This piece joins the head of a wooden toy rover to its neck. Datum: its underside, on the centre line, at the plane of the face's back; distances run rearward.

Below stand two posts, each 3 mm thick across and 16 mm deep, centred 10 mm either side of the centre line and 10.5 mm back. Each ends in a tab 8 mm deep and 3 mm high, with shoulders that must bear on the underside. At the sides are the head's cheeks, 3 mm thick, inner faces 17 mm from the centre line, with slots 7.9 mm long and 2.96 mm high, also centred 10.5 mm back and 1.5 mm above the datum. At this height the cheeks end 24.9 mm back. The face must be free to seat, so don't press on it.

A knock of 10 N rearward acts 8 mm above the datum. The head is pressed on by hand and should pull off again for repair. Make 50,000 a year.

A knock brings only 10 N x 8 mm = 80 N·mm into this joint, so the posts' shoulders and tabs can carry it without a screw. That leaves a flat plate, laser-cut from 3 mm plywood.

It is 34 mm wide, to fit between the cheeks. It starts 0.3 mm behind the face, so the face seats on its own tabs, and is 21 mm deep. The posts' shoulders run from 2.5 to 18.5 mm back, so they bear fully on the plate, and the rear edge stays inside the cheeks.

Two slots of 7.9 x 2.96 mm take the posts' tabs, which end flush with the top. They pinch by 0.1 mm in length and 0.04 mm in thickness: enough to hold the head, yet it can be pulled off. Outside each slot 5.5 mm of wood remains. The 8 mm side tabs lie in line with the posts, so the load passes straight across.

The part in FreeCAD (millimetres):

```python
"""Head floor. The origin lies on the face's back, on the centre line."""

import FreeCAD as App
import Part
from FreeCAD import Vector

PLY = 3  # the slots follow the thickness that the batch measures
TAB = 8
GRIP = 0.1  # a slot is so much shorter than its tab
SLOT_W = PLY - 0.04  # pinches the tab's faces
CLEAR = 0.3  # between edges that must not bear
LEAD_IN = 0.4  # chamfer on tabs
POST_X = 10
POST_Y = -17
FACE_W = 34
FACE_BACK = -27.5
HEAD_FLOOR_TAB_Y = POST_Y - FACE_BACK
HEAD_FLOOR_DEPTH = 21


def tab(length):
    """Corners of a tab that points along +y from the origin, one sheet high."""
    half = length / 2
    return [(-half, 0), (half, 0), (half, PLY - LEAD_IN), (half - LEAD_IN, PLY), (LEAD_IN - half, PLY), (-half, PLY - LEAD_IN)]


plate = Part.makeBox(FACE_W, HEAD_FLOOR_DEPTH, PLY, Vector(-FACE_W / 2, CLEAR, 0))

corners = [Vector(x, y, 0) for x, y in tab(TAB)]
side_tab = Part.Face(Part.makePolygon(corners + corners[:1])).extrude(Vector(0, 0, PLY))
tabs = []
for angle, x in ((-90, FACE_W / 2), (90, -FACE_W / 2)):
    turned = side_tab.rotated(Vector(0, 0, 0), Vector(0, 0, 1), angle)
    tabs.append(turned.translated(Vector(x, HEAD_FLOOR_TAB_Y, 0)))
plate = plate.multiFuse(tabs).removeSplitter()

slot_length = TAB - GRIP
for x in (-POST_X, POST_X):
    corner = Vector(x - SLOT_W / 2, HEAD_FLOOR_TAB_Y - slot_length / 2, 0)
    plate = plate.cut(Part.makeBox(SLOT_W, slot_length, PLY, corner))  # for the posts

result = plate
Part.show(result)
```
